- Job: close a wheel gearcase on the wheel's side, carry the wheel's shaft and keep hair away from it.
- Datum: axle in the split plane; X rearward, Y up, depth d toward the wheel.
- Wheel: centre plane at d = 28.5, up to 9 N. Its hub has a sleeve of 15.2 mm bore starting at d = 18.5 and an end face at d = 22.2.
- Shaft bush supplied: 6 × 8 × 4 mm. The shaft's inner bearing is centred at d = -6.3.
- Gear pins, 2 mm, fixed in the inner half: one at (14.9, 10.9) ends at d = 10; the other, at (2.3, 16.6), ends at d = 11.5 and carries most load. Gears reach d = 9; they are 25 mm across on the axle, and 13 mm and 19.5 mm on these two pins.
- Motor, 24.2 mm in diameter and 30.8 mm long, with an 8 mm boss in front and terminals behind: front face at X = 24, axis at Y = 1.9, flat at d = 9.15.
- Spring, 5.6 mm inside, on top at X = 33, Y = 16.5.
- Inner half: 2.5 mm screw holes at (32, -14.3), (-12.6, 16.8), (22.6, 19.5), (48, 18.4), for 2.2 × 9.5 mm screws with heads at d = -3.
- 3 mm pivot pin at (50, -14), lug at d = 11.25.
- 50,000 a year, assembled by hand.

A bush carries the shaft, and this half swings only 4.5° on the pivot pin, so it need not be acetal like the inner one: it is ABS, which takes tapping screws well. The four pilots are 1.8 mm and the screws reach 6.5 mm into them.

A snout, 14 mm in diameter, carries the bush at its end, from d = 17.8 to 21.8. That is as close to the wheel as the hub allows: the load is 9 × 34.8 / 26.1 = 12 N, or 0.5 MPa on the bush. The hub's sleeve overlaps the snout by 3.3 mm, which makes a narrow path for hair, and the hub's face keeps the bush from creeping out.

Two pins entering one moulding would bind if their spacing scattered. The loaded pin finds a round 2.05 mm hole, in a boss that stands out from the wall. The other finds a slot 0.4 mm longer than wide, pointing along the line between them.

All features follow one pull.

The part in CadQuery (millimetres):

```python
"""Left outer case. It is built as the right one, with Z = d, and then mirrored: in the result the wheel lies toward -Z, so d = -Z."""

import math
import cadquery as cq

THIN_WALL = 1.8
DRAFT = 0.6
SHUT_OFF = 3  # lean of the edges along which cavity and core close on each other
THIN_COVE = 0.8
SMALL_PILOT = 1.8
PIN_D = 2
PIN_FLOAT = 0.4  # of two pins that enter one piece, the second finds a slot so much longer than wide
CASE_HALF = 11.1
CASE_ROOM = 9.2
SNOUT_D = 14
SNOUT_END = 21.8
MODULE = 0.5
PINION_TEETH, IDLER_TEETH, WORM_WHEEL_TEETH = 18, 37, 24
AXLE_MODULE = 0.8
AXLE_TEETH = 30
AXLE_PINION_TEETH = 12
IDLER_ANGLE, WORM_WHEEL_ANGLE = 82, -24.5
WORM_WHEEL_Z = (-1.5, 1.5, 5)
GATE_RELIEF_D, GATE_RELIEF = 12.4, 0.7  # the axle gear's gate vestige runs in this recess of the outer case
GEAR_PIN_L = 20
IDLER_PIN_Z = -8.5
IDLER_BOSS_D, IDLER_SEAT_Z = 5, IDLER_PIN_Z + GEAR_PIN_L + 0.6
WORM_PITCH_D = 6
MOTOR_FACE, HOUSING_R = 24, 15
PIVOT = (50, -14)
PIVOT_D = 3
PIVOT_EAR_R = 3.4
CASE_SCREWS, CASE_EAR_R = [(32, -14.3), (-12.6, 16.8), (22.6, 19.5), (48, 18.4)], 2.5
SPRING_X = 33
SPRING_SEAT = 16.5
SPRING_NIB = 4
SHAFT_D = 6
BUSH_D = 8
BUSH_L = 4
WHEEL_MOTOR = 24.2, 18.3, 30.8, 6, 3.5, 2, 10, 8, 2, 0, 0


def polar(radius, angle, centre=(0, 0)):
    return centre[0] + radius * math.cos(math.radians(angle)), centre[1] + radius * math.sin(math.radians(angle))


LEAN = math.tan(math.radians(DRAFT))
IDLER = polar(AXLE_MODULE * (AXLE_TEETH + AXLE_PINION_TEETH) / 2, IDLER_ANGLE)
WORM_WHEEL = polar(MODULE * (IDLER_TEETH + PINION_TEETH) / 2, WORM_WHEEL_ANGLE, IDLER)
WORM_Y = WORM_WHEEL[1] - (MODULE * WORM_WHEEL_TEETH + WORM_PITCH_D) / 2
IDLER_LOBE_R = MODULE * (IDLER_TEETH + 2) / 2 + 0.7 + THIN_WALL


def level(z, at=(0, 0)):
    return cq.Workplane("XY", origin=(*at, z))


def belted(*circles):
    """The outline of a belt round circles (x, y, radius), listed anticlockwise."""
    corners = []
    for (ax, ay, ar), (bx, by, br) in zip(circles, [*circles[1:], circles[0]]):
        angle = math.degrees(math.atan2(by - ay, bx - ax) - math.acos((ar - br) / math.hypot(bx - ax, by - ay)))
        corners += [polar(ar, angle, (ax, ay)), polar(br, angle, (bx, by))]
    outline = cq.Workplane("XY").moveTo(*corners[-1])
    for k, (x, y, radius) in enumerate(circles):
        start, end = (math.degrees(math.atan2(p[1] - y, p[0] - x)) for p in (corners[2 * k - 1], corners[2 * k]))
        middle = polar(radius, start + (end - start) % 360 / 2, (x, y))
        outline = outline.threePointArc(middle, corners[2 * k]).lineTo(*corners[2 * k + 1])
    return outline.close()


def flared(diameter, root, top, at=(0, 0), radius=THIN_COVE):
    """A drafted boss that blends into the flat it stands on."""
    way = math.copysign(1, top - root)
    foot, sunk = diameter / 2, root - way * 0.5
    run = radius * math.tan(math.radians((90 - DRAFT) / 2))  # from the corner to the ends of the cove
    return (
        cq.Workplane("XZ")
        .moveTo(0, sunk)
        .lineTo(foot + radius, sunk)
        .lineTo(foot + radius, root)
        .lineTo(foot + run, root)
        .tangentArcPoint(
            (foot - run * math.sin(math.radians(DRAFT)), root + way * run * math.cos(math.radians(DRAFT))),
            relative=False,
        )
        .lineTo(foot - abs(top - root) * LEAN, top)
        .lineTo(0, top)
        .close()
        .revolve(360, (0, 0, 0), (0, 1, 0))
        .translate((*at, 0))
    )


def case_block(height, inset=0):
    """The gearcase, drafted from its split plane; an inset of one wall gives the room for gears and motor."""
    motor_r, motor_l = WHEEL_MOTOR[0] / 2 + 0.1 + THIN_WALL, WHEEL_MOTOR[2] + 0.15 + THIN_WALL
    corner = 3 - inset
    gears = belted(
        (0, 0, HOUSING_R - inset),
        (MOTOR_FACE, WORM_Y - motor_r + 3.5, corner),
        (MOTOR_FACE - 1, WORM_Y + motor_r - 3.5, corner),
        (*IDLER, IDLER_LOBE_R - inset),
    ).extrude(height, taper=DRAFT)
    x0, x1 = MOTOR_FACE - 6, MOTOR_FACE + motor_l - inset
    outline = cq.Sketch().rect(x1 - x0, 2 * (motor_r - inset)).vertices().fillet(2.8 - inset)
    motor = level(0, ((x0 + x1) / 2, WORM_Y)).placeSketch(outline).extrude(height, taper=DRAFT)
    return gears.union(motor)


def case_half():
    half = case_block(CASE_HALF)
    for (x, y), (dx, dy) in zip(CASE_SCREWS, ((0, 2), (2, -1), (-2, -2.5), (0, -2))):
        ear = belted((x, y, CASE_EAR_R), (x + dx, y + dy, CASE_EAR_R - 0.5))
        half = half.union(ear.extrude(CASE_HALF - 2, taper=DRAFT))
    pivot_ear = belted((*PIVOT, PIVOT_EAR_R), (PIVOT[0] - 3, PIVOT[1] + 3, 1))
    half = half.union(pivot_ear.extrude(CASE_HALF, taper=DRAFT))
    half = half.union(level(0, (SPRING_X, SPRING_SEAT - 0.75)).rect(9, 1.5).extrude(4.5, taper=DRAFT))
    half = half.union(
        level(0, (SPRING_X, SPRING_SEAT + 0.8)).rect(SPRING_NIB, 3.6).extrude(SPRING_NIB / 2, taper=DRAFT)
    )  # its corners grip the spring
    half = half.cut(case_block(CASE_ROOM, THIN_WALL))

    # The wall that takes the motor's boss, and the window for its terminals
    wall = level(CASE_ROOM + 0.5, (MOTOR_FACE - 0.95, WORM_Y)).rect(1.9, 26).extrude(-(CASE_ROOM + 0.5), taper=DRAFT)
    half = half.union(wall)
    half = half.edges().filter(lambda e: abs(e.Center().z - CASE_ROOM) < 0.01).fillet(THIN_COVE)
    half = half.cut(
        cq.Workplane("YZ", origin=(MOTOR_FACE - 1, WORM_Y, 0))
        .circle(WHEEL_MOTOR[7] / 2 + 0.05)
        .extrude(1.5, both=True)
    )
    motor_end = MOTOR_FACE + WHEEL_MOTOR[2]
    half = half.cut(level(0, (motor_end + 1.75, WORM_Y)).rect(4.5, 21).extrude(4.4, taper=SHUT_OFF))
    return half.cut(level(0, PIVOT).circle((PIVOT_D + 0.35) / 2).extrude(CASE_HALF, taper=DRAFT))


def make_right_outer_case():
    case = case_half()

    post_end = WORM_WHEEL_Z[2] + 0.2
    case = case.union(flared(4.6, CASE_ROOM, post_end, WORM_WHEEL))
    case = case.cut(
        level(post_end, WORM_WHEEL)
        .slot2D(PIN_D + 0.15 + PIN_FLOAT, PIN_D + 0.15, WORM_WHEEL_ANGLE)
        .extrude(10.1 - post_end, taper=DRAFT)
    )

    case = case.union(flared(IDLER_BOSS_D, CASE_HALF, IDLER_SEAT_Z + 1.2, IDLER))
    case = case.cut(level(0, IDLER).circle((PIN_D + 0.05) / 2).extrude(IDLER_SEAT_Z))

    case = case.union(flared(SNOUT_D, CASE_HALF, SNOUT_END))
    case = case.cut(level(SNOUT_END).circle((SHAFT_D + 0.8) / 2).extrude(-SNOUT_END, taper=DRAFT))
    case = case.cut(level(CASE_ROOM).circle(GATE_RELIEF_D / 2).extrude(GATE_RELIEF, taper=30))
    case = case.cut(
        level(SNOUT_END - BUSH_L).circle((BUSH_D - 0.08) / 2).extrude(BUSH_L)
    )  # the wheel's hub keeps the bush in

    return case.cut(level(0).pushPoints(CASE_SCREWS).circle(SMALL_PILOT / 2).extrude(CASE_HALF - 3.2, taper=DRAFT))


result = make_right_outer_case().mirror("XY")
```
